An actuator holds its load with a wrap spring that spreads inside a fixed drum. That drum is your part. It must stand up to 3.4 Nm from the load and let the spring slip, greased, whenever the motor runs.

Zero is the inside face of the housing floor; forward is plus.
- Spring: hardened, 28.3 outside when free, to be held 0.3 smaller; it lies from −5.7 to 17.4.
- Floor: 5.7 thick, with a 31 bore, chamfered 0.4 × 45° at the inside face. Beyond it, tube splines leave a 31.2 circle.
- A turning clutch flange, 40 across, ends at −7.
- Four M5 screws with 9.5 heads enter from inside at (±16.25, ±16.25), 4 kN each.
- A cast peg, 5 across and 2 high, stands at (−22, 0).
- A 4 mm wire bush passes at (15.8, −8.6); its wires are laid in from the +x side.

3,000 a year.

The spring rubs on every stroke, so the drum must be hard. It is turned from 16MnCr5 tube, case-hardened, ground to 28 in the bore, and phosphated so that it keeps its grease.

The barrel runs from −6.2 to 18, which covers the whole spring and leaves 0.8 mm to the clutch flange. From the floor forward its outside is 30.95: it fits the 31 bore and passes the splines, and leaves a wall of about 1.5 mm.

A 2 mm flange, 55 across, lies under the four screw heads. Their clamping alone holds 4 × 4000 N × 0.15 × 23 mm = 55 Nm, far above the 3.4 Nm. A 5.3 hole over the peg sets the angle and keys the sleeve should the screws loosen.

A 4.8 slot, open toward +x, clears the wire bush and lets the wires be laid in from the side.

The part in build123d (millimetres):

```python
"""Brake sleeve."""

from math import cos, dist, radians, sin
from build123d import *

def polar(radius, angle):
    return (radius * cos(radians(angle)), radius * sin(radians(angle)))


CLEAR = {3: 3.2, 4: 4.5, 5: 5.5}
WIRE_WAY = (15.8, -8.6)
SLEEVE_PEG = (-22, 0)
SLEEVE_PEG_HOLE = 5.3
LOBE_PITCH = 32.5
TUBE_SCREWS = [(x * LOBE_PITCH / 2, y * LOBE_PITCH / 2) for x, y in ((1, 1), (-1, 1), (-1, -1), (1, -1))]
SLEEVE, DRUM, SLEEVE_FLANGE = 31, 28, (55, 2)
SLEEVE_ENDS, SLEEVE_SLOT = (-6.2, 18), 4.8  # the slot clears the wire bush
SLEEVE_STEPS = [(SLEEVE, SLEEVE_ENDS[0], -SLEEVE_FLANGE[1], 0.2, -0.35), (SLEEVE_FLANGE[0], -SLEEVE_FLANGE[1], 0, 0.3, 0.3),
                (SLEEVE - 0.05, 0, SLEEVE_ENDS[1], -0.35, 0.5)]
SLEEVE_BORES = [(DRUM, *SLEEVE_ENDS, 0.6, 0.3)]


def polygon(points, plane=Plane.XY, radius=0):
    area = sum(a[0] * b[1] - a[1] * b[0] for a, b in zip(points, points[1:] + points[:1]))
    with BuildSketch(plane) as sketch:
        Polygon(*(points if area > 0 else points[::-1]), align=None)
        if radius:
            fillet(sketch.vertices(), radius)
    return sketch.sketch


def level(z):
    return Plane.XY.offset(z)


def tongue(place, way, width, z=0, reach=12):
    """The outline of a round-ended slot from a place outward; here from the wire bush past the flange's edge."""
    with BuildSketch(level(z)) as sketch:
        with Locations(Vector(place) + Vector(polar(reach / 2, way))):
            SlotCenterToCenter(reach, width, rotation=way)
    return sketch.sketch


def discs(places, diameter, z=0):
    with BuildSketch(level(z)) as sketch:
        with Locations(*places):
            Circle(diameter / 2)
    return sketch.sketch


def contour(steps, inside=False):
    """The (diameter, z) corners along a table of steps."""
    points, way = [], 2 if inside else -2
    for d, start, end, *edges in steps:
        first, last = edges or (0, 0)
        for point in ((d + way * first, start), (d, start + abs(first)), (d, end - abs(last)), (d + way * last, end)):
            if not points or dist(point, points[-1]) > 1e-6:
                points.append(point)
    return points


def section(steps, bores=()):
    """The half section of a turned piece."""
    inner = contour(bores, inside=True) or [(0, steps[0][1]), (0, steps[-1][2])]
    return polygon([(d / 2, z) for d, z in contour(steps) + inner[::-1]], Plane.XZ)


with BuildPart() as sleeve:
    revolve(section(SLEEVE_STEPS, SLEEVE_BORES), Axis.Z)
    extrude(discs(TUBE_SCREWS, CLEAR[5]), -SLEEVE_FLANGE[1], mode=Mode.SUBTRACT)
    extrude(discs([SLEEVE_PEG], SLEEVE_PEG_HOLE), -SLEEVE_FLANGE[1], mode=Mode.SUBTRACT)
    extrude(tongue(WIRE_WAY, 0, SLEEVE_SLOT), SLEEVE_ENDS[0], mode=Mode.SUBTRACT)

result = sleeve.part
```
